A drone's body needs a lid that keeps rain out and lets 11 m³/h of cooling air through. Datum: the middle of the seam, x forward, y left, mm. The shell's rim runs from x -131 to 132 and y ±70, under a 1 mm foam gasket. Its bosses for 2.2 screws end 2 below the seam at (-92, ±59.5), (-27, ±63), (29, ±63) and (94, ±55.5). Air comes in through two upright filters, 55 x 12 x 3, at x -61.5, y ±38, and leaves over a duct mouth of 61 x 65 at x 74. Water-repellent mesh, glued to the lid, covers that mouth and the outer face of each filter. Gutters at (-80, ±41.6), rims 18 below the seam, take water away. At x -103 sit Ø11 cameras (y ±53), their bracket screws (±43), Ø21 lamps (±26.5) and Ø9.5 ranger eyes (±6.25). Further on are a Ø9 button (-60, 0), a Ø18 beacon (-16, 0) and 14 x 7 sockets (7, ±48), whose caps anchor by Ø3 studs at (27.5, 45) and (-13.5, -45). Yearly need: 10,000.

Air must get in where rain can't follow. Each intake is a scoop that slopes down from the edge toward the middle and opens sideways to its filter, above a 3 mm sill. Water collects behind the sill and leaves by a 3.4 mm spout that ends 19 below the seam, just inside the gutter's rim. The mould's two halves shut on each other at that side opening with 4° of lean, so it needs no slide.

Warm air leaves by eight slots, 48 long and about 3.6 wide, between raised ribs. They are open to the sky, so it is the mesh under them that keeps the rain out.

I mould the lid in polycarbonate with 2 mm walls. The screw wells go down 2 below the seam and land on the shell's bosses. That fixes the gap at 0.7, so the 1 mm gasket is squeezed by 30% however hard the screws are driven. Low collars surround the beacon, lamps and cameras, and one that is level with the button's top guards it from being pressed by accident.

The model, in CadQuery:

```python
"""Top cover."""

from math import cos, radians, tan
import cadquery as cq

UP, DOWN = (0, 0, 1), (0, 0, -1)
SIDES = (1, -1)
WALL = 2
DRAFT = 1
GLUE = 0.1
SHUT_OFF = 4
M2_CLEAR = 2.4
SMALL_PILOT = 1.75
SMALL_BOSS = 4.6
BUTTON_D = 9
DECK = [(132, 36, 10), (97, 68, 16), (70, 70, 40), (-68, 70, 10), (-78, 66, 10), (-116, 66, 12), (-131, 40, 14)]
CAMERA_D = 11
CAMERA_L = 11
BEZEL_D = 15
END_BASE = 106
TOP_SENSOR_X = -103
RANGER_D = 9.5
RANGER_PITCH = 12.5
LAMP_D = 21
LAMP_Y = 26.5
BEACON_D = 18
BEACON_X = -16
BRACKET_SCREW = 43
COVER_SCREWS = [(x, s * y) for x, y in ((-92, 59.5), (-27, 63), (29, 63), (94, 55.5)) for s in SIDES]  # the front pair stands 4 further in
COVER_H, COVER_SLOPE, CROWN_H, WELL_D, WELL_DROP = 5, 8, 8, 4.8, 2
CROWN, CROWN_TOP = (-88, 106, 37), (-68, 44, 34)  # from x, to x, half width
RIBS, RIB_PITCH, RIB_W, RIB_FROM, RIB_TO, RIB_TOP, RIB_GAP, GRILLE = 9, 7.8, 3.2, -42, 104, 9.6, (-20, 42), (50, 98)
SCOOP = (-87, -32)
SCOOP_Y = (38, 57)
SCOOP_FLOOR = -7
SILL_H = 3
SILL_T = 1.4
DRAIN = (-80, 41.6)
DRAIN_D = 3.4
SPOUT_L = 12
PORT_X = 7
PORT_Y = 48
PORT_SIZE = (14, 7)
STUD = (20.5, -3)
STUD_D = 3
MOUNT_PAD = (108, 123, 3, 30)
POWER_BUTTON_X = -60
BUTTON_TOP = CROWN_H + 1
GASKET_GAP = 0.7


def lean(height, draft=DRAFT):
    return abs(height) * tan(radians(draft))


def both(half):
    """A whole outline from its left half."""
    return [*half, *[(x, -y, r) for x, y, r in reversed(half)]]


def oblong(x0, x1, y0, y1, r):
    return [(x1, y0, r), (x1, y1, r), (x0, y1, r), (x0, y0, r)]


def outline(corners, z=0, inset=0):
    """A wire from anticlockwise corners (x, y, radius), drawn in by inset."""
    turns = []
    for before, (x, y, r), after in zip([corners[-1], *corners], corners, [*corners[1:], corners[0]]):
        a = cq.Vector(x - before[0], y - before[1], 0).normalized()
        b = cq.Vector(after[0] - x, after[1] - y, 0).normalized()
        hand, half = (1 if a.cross(b).z > 0 else -1), a.getAngle(b) / 2
        inward = (b - a).normalized()
        point = cq.Vector(x, y, z) + inward * (hand * inset / cos(half))
        r = r and max(r - hand * inset, 0.3)
        turns.append((point - a * (r * tan(half)), point + inward * (r * (1 / cos(half) - 1)), point + b * (r * tan(half)), r))
    edges = []
    for (start, middle, end, r), following in zip(turns, [*turns[1:], turns[0]]):
        if r:
            edges.append(cq.Edge.makeThreePointArc(start, middle, end))
        edges.append(cq.Edge.makeLine(end, following[0]))
    return cq.Wire.assembleEdges(edges)


def loft(*wires):
    return cq.Workplane(obj=cq.Solid.makeLoft(list(wires), True))


def drafted(corners, z0, z1, inset=0, draft=DRAFT):
    """An extrusion that narrows from z0 to z1."""
    return loft(outline(corners, z0, inset), outline(corners, z1, inset + lean(z1 - z0, draft)))


def rods(points, d, length, way=UP, draft=0):
    """Round bosses or holes that start at the points and are d across at their far ends."""
    r0, r1 = d / 2 + lean(length, draft), d / 2
    if draft:
        solids = [cq.Solid.makeCone(r0, r1, length, cq.Vector(*p), cq.Vector(*way)) for p in points]
    else:
        solids = [cq.Solid.makeCylinder(r1, length, cq.Vector(*p), cq.Vector(*way)) for p in points]
    return cq.Workplane().newObject(solids)


def level(points, z):
    return [(x, y, z) for x, y in points]


def sensors(y, z):
    """A pair of points in the row of top sensors."""
    return [(TOP_SENSOR_X, s * y, z) for s in SIDES]


def cover_body(inset=0):
    """The top cover as a solid, from the seam up: a bevelled lid, a crown that ramps down at both ends, and two mounting pads."""
    top, slope = COVER_H - inset, 0.4 * inset
    body = loft(
        outline(both(DECK), 0, inset),
        outline(both(DECK), WALL - 0.7 * inset, inset + 0.1),
        outline(both(DECK), top, COVER_SLOPE + slope / 2),
    )
    body = body.union(loft(*[
        outline(oblong(x0, x1, -y, y, 0), z, slope)
        for (x0, x1, y), z in ((CROWN, top), (CROWN_TOP, CROWN_H - inset))
    ]))
    for y0, y1 in (MOUNT_PAD[2:], (-MOUNT_PAD[3], -MOUNT_PAD[2])):
        body = body.union(drafted(oblong(*MOUNT_PAD[:2], y0, y1, 4), top, top + 2.5, 0.8 * inset, 15))
    return body


def scoops(grow=0):
    """The air intakes: ramps that fall from the cover's edges toward the crown."""
    (x0, x1), (y0, y1) = SCOOP, SCOOP_Y
    low = [(x1 - 9 + grow / 2, y0 + 0.2, 0), (x1 - 9 + grow / 2, y0 + 6 + grow / 4, 1), (x0 + 4 - grow, y0 + 6 + grow / 4, 1), (x0 + 4 - grow, y0 + 0.2, 0)]
    high = [(x1 - 4 + grow, y0, 0), (x1 + 3 + grow, y1 + 0.7 * grow, 4), (x0 - grow, y1 + 0.7 * grow, 6), (x0 - grow, y0, 0)]
    if not grow:  # the pocket opens through the wall
        high = [(x, y if r else low[0][1] - lean(COVER_H - SCOOP_FLOOR, SHUT_OFF), r) for x, y, r in high]
    ramp = loft(outline(low, SCOOP_FLOOR - grow), outline(high, COVER_H + 0.2 - 0.8 * grow))
    if not grow:  # above a sill
        ramp = ramp.cut(drafted(oblong(x0, x1, 0, y0 + SILL_T, 0), SCOOP_FLOOR, SCOOP_FLOOR + SILL_H))
    return ramp.mirror("XZ", union=True)


ribs = cq.Workplane()
for k in range(RIBS):
    y = (k - RIBS // 2) * RIB_PITCH
    for x0, x1 in ([(RIB_FROM, RIB_GAP[0]), (RIB_GAP[1], RIB_TO)] if k in (0, RIBS - 1) else [(RIB_FROM, RIB_TO)]):
        ribs = ribs.add(drafted(oblong(x0, x1, y - RIB_W / 2, y + RIB_W / 2, 1.4), COVER_H - 1, RIB_TOP, draft=3))
above_ribs = (
    cq.Workplane(cq.Plane((CROWN_TOP[1], 0, RIB_TOP), (1, 0, -0.03), (0.03, 0, 1)))
    .rect(400, 200)
    .extrude(20)
)
ribs = cq.Workplane().newObject([rib.cut(above_ribs.val()) for rib in ribs.vals()])

# the screw wells bottom on the shell's bosses and set the gasket's squeeze
cover = cover_body().cut(cq.Workplane(origin=(0, 0, GASKET_GAP)).rect(400, 200).extrude(-5))
cover = (
    cover.union(ribs)
    .union(rods([(BEACON_X, 0, COVER_H)], BEACON_D + 4, RIB_TOP + 0.4 - COVER_H, draft=3))
    .union(rods([(POWER_BUTTON_X, 0, COVER_H)], BUTTON_D + 5, BUTTON_TOP - COVER_H, draft=3))  # guards the button
    .union(rods(sensors(END_BASE / 2, COVER_H - 1.5), BEZEL_D, 2.5, draft=3))
    .union(rods(sensors(LAMP_Y, COVER_H - 1.5), LAMP_D + 3, 2.5, draft=3))
    .cut(cover_body(WALL))
)

# air intakes and their drains
drains = [(DRAIN[0], s * DRAIN[1]) for s in SIDES]
cover = (
    cover.union(scoops(WALL))
    .cut(scoops())
    .union(rods(level(drains, SCOOP_FLOOR - 1), DRAIN_D + 2.4, SPOUT_L - 1, DOWN, DRAFT))
    .cut(rods(level(drains, SCOOP_FLOOR), DRAIN_D, SPOUT_L, DOWN, DRAFT))
)

# screw wells
cover = (
    cover.union(rods(level(COVER_SCREWS, COVER_H - WALL), WELL_D + 2.4, WELL_DROP + COVER_H - WALL, DOWN, DRAFT))
    .cut(rods(level(COVER_SCREWS, COVER_H + 1), WELL_D, COVER_H + 1, DOWN, DRAFT))
    .cut(rods(level(COVER_SCREWS, 0), M2_CLEAR, WELL_DROP, DOWN))
)

# grille between the ribs
grille = (
    cq.Workplane(origin=(sum(GRILLE) / 2, 0, 0))
    .rarray(RIB_PITCH, RIB_PITCH, 1, RIBS - 1)
    .slot2D(GRILLE[1] - GRILLE[0], RIB_PITCH - RIB_W - 0.8)
    .extrude(RIB_TOP, taper=DRAFT)
)
cover = cover.cut(grille)

# ports and their studs
ports = (
    cq.Workplane()
    .pushPoints([(PORT_X, s * PORT_Y) for s in SIDES])
    .rect(*PORT_SIZE)
    .extrude(CROWN_H)
    .edges("|Z")
    .fillet(2)
)
studs = [(PORT_X + s * STUD[0], s * (PORT_Y + STUD[1])) for s in SIDES]
cover = cover.cut(ports).cut(rods(level(studs, COVER_H), STUD_D, WALL, DOWN))

# the holes through which sensors and lamps look
for y, d in ((END_BASE / 2, CAMERA_D), (RANGER_PITCH / 2, RANGER_D), (LAMP_Y, LAMP_D)):
    cover = cover.cut(rods(sensors(y, COVER_H + 2), d + 2 * GLUE, 6, DOWN))

# bosses from the wall to the camera bracket
bracket_z = COVER_H + 1 - CAMERA_L
boss_l = COVER_H - WALL - bracket_z
cover = (
    cover.union(rods(sensors(BRACKET_SCREW, COVER_H - WALL), SMALL_BOSS, boss_l, DOWN, DRAFT))
    .cut(rods(sensors(BRACKET_SCREW, bracket_z), SMALL_PILOT, boss_l + 0.8))
)

# beacon and power button
cover = (
    cover.cut(rods([(BEACON_X, 0, CROWN_H - WALL)], BEACON_D + 2 * GLUE, 5, UP, DRAFT))
    .cut(rods([(POWER_BUTTON_X, 0, 0)], BUTTON_D + 2 * GLUE, RIB_TOP))
)

result = cover
```
